Two upright posts at the back of a fraction collector need a cross piece at the top. It ties them together, ends the upward travel of the column that slides on them, and is what people grip when they move the unit.

- Posts: 10 mm across, 90 mm apart, tops at z 311 above the bench, each with an M5 thread 11 deep.
- The column's yoke must stop at z 303.
- The rotating cap in front comes within 27 mm of the posts' centre line.
- A name plate, 76 x 13 x 1 mm, sits flush in the front.
- Load: the 8 kg collector, with a factor of three for jerks, so 240 N.
- Wet gloves, salt; 100 a year.

Ties, stop and grip come together in one plain bar, 112 x 16 x 22 mm, milled from 6061 aluminium and anodised black against salt. With 100 a year and accurate post seats, milling from bar is the direct way.

The underside is at z 303, where it stops the yoke. Each post enters a 10.05 mm seat 8 mm deep, so the seats, not the screws, keep the posts parallel. M5 screws come from above, sunk 5.5 mm so that no head meets the palm. They clamp 8.5 mm of metal.

With 240 N in the middle of the 90 mm span, the bending moment is 5.4 N m. Behind the name plate's pocket the section is 15 x 22 mm, which gives 4.5 MPa, so the size follows from the hand and the seats rather than from strength. The front face stands 8 mm ahead of the posts' centres, 19 mm clear of the cap.

The pocket is 1 mm deep with 0.2 mm play round the plate. All outer edges of the bar are rounded by 2 mm, as it is a grip: under the collector's weight, square long edges would dig into fingers and could cut a wet glove. The rounding leaves 0.5 mm of flat beside the lead-ins of the post seats, and 2.3 mm above and below the pocket.

The part in CadQuery (millimetres):

```python
"""Handle."""

import cadquery as cq

CLEAR = {2.5: 2.9, 3: 3.4, 4: 4.5, 5: 5.5}
SINK = {3: 6.2, 4: 7.5, 5: 9.5}  # counterbores for cap screws
LEAD_IN = 0.5
POST_X = 45
POST_TOP = 311
POST_SEAT = 10.05
HANDLE_LOW, HANDLE_TOP, HANDLE_HALF, HANDLE_T, NAME_PLATE, NAME_PLATE_T = 303, 325, 56, 16, (76, 13), 1

ends, middle = [(-POST_X, 0), (POST_X, 0)], (HANDLE_LOW + HANDLE_TOP) / 2

name_plate_pocket = (
    cq.Workplane("XY")
    .box(NAME_PLATE[0] + 0.4, 2 * NAME_PLATE_T, NAME_PLATE[1] + 0.4)
    .edges("|Y")
    .fillet(2.2)
    .translate((0, -HANDLE_T / 2, middle))
)

handle = (
    cq.Workplane("XY", origin=(0, 0, middle))
    .box(2 * HANDLE_HALF, HANDLE_T, HANDLE_TOP - HANDLE_LOW)
    .edges()
    .fillet(2)  # it is gripped with wet gloves
    .cut(name_plate_pocket)
    .copyWorkplane(cq.Workplane("XY", origin=(0, 0, HANDLE_TOP)))
    .pushPoints(ends)
    .cboreHole(CLEAR[5], SINK[5], 5.5)
    .copyWorkplane(cq.Workplane("XY", origin=(0, 0, HANDLE_LOW)))
    .pushPoints(ends)
    .circle(POST_SEAT / 2)
    .cutBlind(POST_TOP - HANDLE_LOW)
    .faces("<Z")
    .edges("%CIRCLE")
    .chamfer(LEAD_IN)
)

result = handle
```
